A robot's right hand has a flat metal palm plate with bare screw heads. Cover it with something rounded that objects can be pressed against. The fingers squeeze with about 50 N in all.

Distances run down from the wrist's centre, and sideways from the hand's midline.
- The plate's palm face runs from 34 to 93.5 mm down. It is 42 mm wide down to 46 mm, steps out to 64 mm there, and widens to 80 mm at 68 mm down and 82 mm at the knuckles.
- Two M2.5 threads in it are on the little finger's side: 13 mm out at 70 down, and 26 mm out at 52 down.
- The thumb turns in a notch in the plate, open to the thumb's edge, from 10.5 mm out and between 43.5 and 67 mm down.
- Two wrist lugs, up to 25 mm either side and ending 43 mm down, may stand slightly proud of the face.
- Folded fingers come up to 96.5 mm.

Indoor use; 200 a year.

At 200 a year a mould for one curved cover won't pay, so it is sintered from PA12 powder, which needs no draft and no supports.

The pad is a hollow shell with a 2.2 mm wall. It bulges up to 12 mm from the plate and is at most 88 mm wide, so its rim stands outside the plate's long edges, by about 3 mm below the thumb's notch and, on the little finger's side, about 16 mm at the wrist end. It ends level with the plate at 93.5 mm, 3 mm short of the folded fingers.

A notch from 11 mm outward, from the wrist edge to 68 mm down, leaves the thumb its room. It also leaves bare the lug on the thumb's side and a corner of the plate about 10 mm square, where no screw head lies. The other lug stands free inside the hollow, which reaches more than 30 mm out on its side.

Four pillars, 8 mm across, stand on the plate and carry the squeeze: two at its threads, on the little finger's side, and two plain ones on the thumb's side, 5 mm out at 48 down and 24 mm out at 79 down. The notch runs up to the wrist edge because a strip left there, 9 mm wide and 2.2 mm thick, reaches out with nothing under it: 50 N on it, 11 mm beyond the notch's rounded corner, makes 50 x 11 / (9 x 2.2² / 6) = 76 MPa, where sintered PA12 breaks at about 48. Below the notch the shell is 25.5 mm wide. With no pillar there, 50 N on it 40 mm out, 26 mm beyond the notch's rounded corner, makes 50 x 26 / (25.5 x 2.2² / 6) = 63 MPa; the plain pillar shortens the arm to 12 mm, which makes 29 MPa. A hard push near the thumb or on a corner is still to be tested. The M2.5 heads sit deep inside the two pillars at the threads, with 3 mm of nylon underneath, out of reach of whatever is gripped.

CAD program (build123d, mm):

```python
"""Right palm pad, from the wrist's centre: down is -z, the thumb's side is +y, and the plate's palm face lies at x = -11."""

import math
from bisect import bisect
from functools import cache
from itertools import accumulate
from typing import NamedTuple
from build123d import *

X, Y, Z = Vector(1, 0, 0), Vector(0, 1, 0), Vector(0, 0, 1)
CUT, KEEP = Mode.SUBTRACT, Mode.INTERSECT
KNUCKLE_Z = -106
THUMB_Y, THUMB_Z = 24, -56
CLEARANCE = {2: 2.4, 2.5: 2.9, 3: 3.4, 4: 4.5, 5: 5.5, 6: 6.6, 8: 9}
CAP_HEAD = {2: 3.8, 2.5: 4.5, 3: 5.5, 4: 7, 5: 8.5, 6: 10, 8: 13}  # ISO 4762
SUNK_HEAD = 2.24  # ISO 10642, times the thread


def at(x, y, z, way=Z, across=None):
    """A place whose z axis points along way."""
    return Location(Plane((x, y, z), x_dir=across, z_dir=way))


class Bolts(NamedTuple):
    """A pattern of screws: where their heads bear, thread, clamped length, screw length, and "cap" or "sunk"."""

    places: list
    d: float
    grip: float
    length: float
    head: str = "cap"

    def moved(self, frame):
        return self._replace(places=[frame * p for p in self.places])


BLOCK_Y = 20
PALM_START = -34
PALM_WALL = 9
PALM_X = -7
PALM_THICK = 4
HAND_EAR_Y = BLOCK_Y + 1
PALM_END = KNUCKLE_Z + 12.5
THUMB_GAP = 11
HAND_COVER = [(-18, 31, 14), (-32, 36, 16.5), (-48, 41, 18), (-66, 43, 18), (-84, 44, 16.5), (-99, 43, 14)]  # height, half width, crown
HAND_COVER_SPOTS = {1: [(0, -72), (-22, -73)], -1: [(13, -70), (26, -52)]}  # of the back and of the palm's pad
PALM_PILLARS = [(-5, -48), (-24, -79)]  # plain ones under the palm's pad, on the thumb's side
HAND_DIMPLES = [(-22, -76, 9, 20), (20, -76, 10, 18), (-10, -50, 10, 22), (26, -46, 7, 12)]
WRIST_SWEEP = 31.5
SERVO_R = 7
SERVO_TAIL = 27


def outline(*corners):
    """A sketch through corners (u, v) or (u, v, radius)."""
    points = [Vector(c[0], c[1]) for c in corners]
    ends = []
    for k, (corner, p) in enumerate(zip(corners, points)):
        a, b = (points[k - 1] - p).normalized(), (points[(k + 1) % len(points)] - p).normalized()
        r, half = corner[2] if len(corner) > 2 else 0, math.radians(a.get_angle(b)) / 2
        ends.append((p + a * (r / math.tan(half)), p + (a + b).normalized() * (r / math.sin(half) - r), p + b * (r / math.tan(half))) if r else (p,))
    edges = []
    for here, after in zip(ends, ends[1:] + ends[:1]):
        if len(here) > 1:
            edges.append(Edge.make_three_point_arc(*here))
        if (after[0] - here[-1]).length > 1e-6:
            edges.append(Edge.make_line(here[-1], after[0]))
    face = Face(Wire(edges))
    return face if face.normal_at().Z > 0 else -face


def oblong(u0, u1, v0, v1, r=0):
    return outline((u0, v0, r), (u1, v0, r), (u1, v1, r), (u0, v1, r))


def disc(r, u=0, v=0):
    return Face(Wire.make_circle(r, Plane((u, v, 0))))


def oval(u, v, width, height):
    return oblong(u - width / 2, u + width / 2, v - height / 2, v + height / 2, min(width, height) / 2)


def slab(axis, start, end, face, bevels=(0, 0)):
    """The sketch drawn along an axis (X: y, z; Y: x, z; Z: x, y), with chamfers at its start and end."""
    way = {"X": X, "Y": Y, "Z": Z}[axis]
    plane = {"X": Plane.YZ, "Y": Plane.XZ, "Z": Plane.XY}[axis]
    solid = Solid.extrude(Pos(way * start) * (plane * face), way * (end - start))
    for level, size in zip((start, end), bevels):
        if size:
            solid = solid.chamfer(size, None, [e for e in solid.edges() if all(abs((e @ t).dot(way) - level) < 1e-4 for t in (0, 0.3, 0.7))])
    return solid


def prism(axis, start, end, *faces, mode=Mode.ADD, bevels=(0, 0)):
    add([slab(axis, start, end, f, bevels) for f in faces], mode=mode)


def spun(*corners):
    """A solid about Z from its half section (r, z) or (r, z, chamfer)."""
    points = []
    for k, c in enumerate(corners):
        p = Vector(*c[:2])
        points += [p + (Vector(*n[:2]) - p).normalized() * c[2] for n in (corners[k - 1], corners[(k + 1) % len(corners)])] if len(c) > 2 else [p]
    return Solid.revolve(Face(Wire.make_polygon([(p.X, 0, p.Y) for p in points])), 360, Axis.Z)


def clearance(*patterns, sink=0):
    """Clearance holes, with countersinks, or with counterbores that reach sink above the heads' seats."""
    tools = []
    for b in patterns:
        r, head = CLEARANCE[b.d] / 2, SUNK_HEAD * b.d / 2 if b.head == "sunk" else CAP_HEAD[b.d] / 2 + 0.25
        seat = [(0, sink), (head, sink), (head, 0)] if sink else [(0, 0), (head, 0)] if b.head == "sunk" else [(0, 0)]
        tool = spun(*seat, (r, r - head if b.head == "sunk" else 0), (r, -b.grip), (0, -b.grip))
        tools += [p * tool for p in b.places]
    add(tools, mode=CUT)


def section(z, x0, x1, y0, y1, n):
    """A level outline between an ellipse (n = 2) and a rectangle."""
    turns = [k * math.pi / 400 for k in range(801)]
    power = lambda v: math.copysign(abs(v) ** (2 / n), v) if abs(v) > 1e-9 else 0
    fine = [Vector((x0 + x1) / 2 + (x1 - x0) / 2 * power(math.sin(t)), (y0 + y1) / 2 + (y1 - y0) / 2 * power(math.cos(t)), z) for t in turns]
    run = [0, *accumulate((b - a).length for a, b in zip(fine, fine[1:]))]
    spots = [(bisect(run, s := run[-1] * k / 24) - 1, s) for k in range(24)]
    points = [fine[i] + (fine[i + 1] - fine[i]) * ((s - run[i]) / (run[i + 1] - run[i])) for i, s in spots]
    return Wire([Edge.make_spline(points, periodic=True, parameters=list(range(25)))])


def even(rows, count=16):
    """Rows at even steps, on curves that pass through the given ones and never overshoot them."""
    steps = [math.hypot(b[0] - a[0], max(abs(v - u) for u, v in zip(a[1:5], b[1:5]))) for a, b in zip(rows, rows[1:])]
    rates = [[(v - u) / h for u, v in zip(a, b)] for a, b, h in zip(rows, rows[1:], steps)]
    slopes = [rates[0], *([2 * p * q / (p + q) if p * q > 0 else 0 for p, q in zip(a, b)] for a, b in zip(rates, rates[1:])), rates[-1]]
    out = []
    for i in range(count):
        s, k = i * sum(steps) / (count - 1), 0
        while k < len(steps) - 1 and s > steps[k]:
            s, k = s - steps[k], k + 1
        t, h = s / steps[k], steps[k]
        out.append([(1 + 2 * t) * (1 - t) ** 2 * a + t * (1 - t) ** 2 * h * p + t * t * (3 - 2 * t) * b + t * t * (t - 1) * h * q
                    for a, b, p, q in zip(rows[k], rows[k + 1], slopes[k], slopes[k + 1])])
    return out


def sculpted(rows, wall=0, closed=(False, False)):
    """A smooth solid through rows (z, x0, x1, y0, y1, n). With wall: the room inside, which runs past the ends that aren't closed."""
    rows = even(sorted(rows))
    if wall:
        inner = []
        for k, row in enumerate(rows):
            a, b = rows[max(k - 1, 0)], rows[min(k + 1, len(rows) - 1)]
            lean = [math.atan2((b[i] - a[i]) * (-1) ** i, b[0] - a[0]) for i in range(1, 5)]
            rise = wall * math.sin(sum(lean) / 4)
            inner.append([row[0] + rise, *(row[i] - (-1) ** i * (wall - rise * math.sin(t)) / math.cos(t) for i, t in zip(range(1, 5), lean)), row[5]])
        inner[0][0] = max(inner[0][0], rows[0][0] + wall) if closed[0] else rows[0][0] - 1
        inner[-1][0] = min(inner[-1][0], rows[-1][0] - wall) if closed[1] else rows[-1][0] + 1
        rows = [r for r in inner if r is inner[0] or r is inner[-1] or inner[0][0] + 0.5 < r[0] < inner[-1][0] - 0.5]
    return Solid.make_loft([section(*r) for r in rows])


def largest(part):
    """Drops the offcuts that a trim has left."""
    add(max(part.solids(), key=lambda s: s.volume), mode=Mode.REPLACE)


def hand_cover_bolts(s, way):
    face = PALM_X + 3 if way > 0 else PALM_X - PALM_THICK - 3
    return Bolts([at(face, s * y, z, X * way) for y, z in HAND_COVER_SPOTS[way]], 2.5, 3, 6)


def hand_cover(way):
    """The back of the left hand (way 1) or its palm (way -1)."""
    face, bolts = PALM_X if way > 0 else PALM_X - PALM_THICK, hand_cover_bolts(1, way)
    rows = [(z, *((-crown - 10, crown) if way > 0 else (-crown - 5, crown - 12)), -w, w, 3.6 if way > 0 else 3) for z, w, crown in HAND_COVER]
    with BuildPart() as part:
        add(sculpted(rows))
        prism("X", face, way * 40, oblong(-60, 60, PALM_END - 4 * (way > 0), -19 if way > 0 else PALM_START), mode=KEEP)
        for dimple in HAND_DIMPLES * (way > 0):
            add(slab("X", 0, 30, oval(*dimple)) - sculpted(rows, 0.8), mode=CUT)
        add(sculpted(rows, 2.2), mode=CUT)
        for p in bolts.places + [at(face + 3 * way, y, z, X * way) for y, z in PALM_PILLARS * (way < 0)]:
            add((p * spun((0, -3), (4, -3), (4, 30), (0, 30))) & sculpted(rows, 1.5))
        prism("X", -40, 14, oblong(-60, 13 - THUMB_Y, THUMB_Z - THUMB_GAP - 1, THUMB_Z + THUMB_GAP + 2 if way > 0 else PALM_START + 5, 3), mode=CUT)  # room for the thumb; in the palm's pad it runs out at the wrist edge, as a strip left there would break
        prism("Y", -HAND_EAR_Y - 7, HAND_EAR_Y + 7, disc(WRIST_SWEEP), mode=CUT)  # room for the forearm
        prism("X", -12.5, 12.5, oblong(-HAND_EAR_Y - 4.5, HAND_EAR_Y + 4.5, PALM_START - PALM_WALL - 0.5, 0), mode=CUT)
        prism("X", PALM_X, SERVO_R + 2, oblong(-37.5, 37.5, KNUCKLE_Z, KNUCKLE_Z + SERVO_TAIL + 0.5), mode=CUT)
        clearance(bolts, sink=30)
        largest(part)
    return part.part


@cache
def make_left_palm_pad():
    return hand_cover(-1)


left = make_left_palm_pad()

with BuildPart() as part:
    add(left)
    mirror(about=Plane.XZ, mode=Mode.REPLACE)

result = part.part
```
